This is the fixed core of a flooded outrunner motor in an underwater scooter: it holds the stator outside and the shaft's bushes inside. From its mounting face at 0, the stator's core lies between 10 and 28 mm, with a 12 mm bore, and its windings overhang each end by 3.3 mm from a radius of about 10 mm outward.

Two polymer bushes, 7.05 mm outside before pressing, are pressed 6.5 mm deep into the ends, with 14 mm flanges bearing at 0 and 30 mm. The face sits in a 32.1 mm recess in a plastic pod, and three M3 × 8 screws come through a 3 mm floor on a 12 mm radius. The stator reacts up to 1.1 N·m. The propeller's 44 N pulls the part forward, off its seat. Sea water reaches every surface, and the shaft and the screws are stainless steel. 20,000 a year.

Stator and bushes must share one axis, so I turn the stator's seat, the flange and the bore in one chucking, from 6061-T6 bar. The metal also leads the stator's heat into the water.

The flange is 31.94 mm across and 5 mm thick, tapped right through for the three screws. They carry the thrust in tension, about 15 N each. A 15 mm shoulder lifts the stator 5 mm off the flange, which leaves 1.7 mm under the windings. The seat above it is turned to 11.94 mm and the coat brings it to 11.96, a bonding gap of 0.02 mm a side. At 1.1 N·m the bond sees 1100 / 6 / (π × 12 × 18) = 0.27 MPa.

Bare aluminium next to stainless steel would corrode in the sea, so the whole part is anodised and sealed, bore included. The screws scrape the coat in their threads, so they are set with threadlocker, which fills the threads and keeps sea water out. The bore is reamed to 7.02 mm, because the coat closes it to 7, which leaves the bushes 0.05 mm of interference. The edges have 0.4 mm chamfers.

The model, in OpenSCAD:

```openscad
// Bearing tube. Anodised and sealed all over, its bore too.
//
// The mounting face lies at z = -7 here, so a height above that face is z + 7.

$fn = 96;
eps = 0.01;

MOTOR_SEAT_Z = -7;
FLANGE_D = 32;
FLANGE_T = 5;
MOTOR_SCREW_R = 12;
TUBE_D = 12;
TUBE_END_Z = 23;
BUSH_D = 7;
BUSH_SEAT_D = BUSH_D + 0.02;  // as reamed; anodising closes it to 7
STATOR_Z = 3;
size = 0.4;  // chamfers

top = MOTOR_SEAT_Z + FLANGE_T;
flange_r = FLANGE_D / 2 - 0.03;
tube_r = TUBE_D / 2 - 0.03;
bush_r = BUSH_SEAT_D / 2;

module tube() {
    rotate_extrude()
        polygon([
            [bush_r, MOTOR_SEAT_Z + size],
            [bush_r + size, MOTOR_SEAT_Z],
            [flange_r - size, MOTOR_SEAT_Z],
            [flange_r, MOTOR_SEAT_Z + size],
            [flange_r, top - size],
            [flange_r - size, top],
            [7.5, top],
            [7.5, STATOR_Z],
            [tube_r, STATOR_Z],
            [tube_r, TUBE_END_Z - size],
            [tube_r - size, TUBE_END_Z],
            [bush_r + size, TUBE_END_Z],
            [bush_r, TUBE_END_Z - size]
        ]);
}

difference() {
    tube();
    for (a = [60, 180, 300])
        rotate([0, 0, a])
            translate([MOTOR_SCREW_R, 0, MOTOR_SEAT_Z - eps])
                cylinder(d = 3, h = FLANGE_T + 2 * eps);
}
```
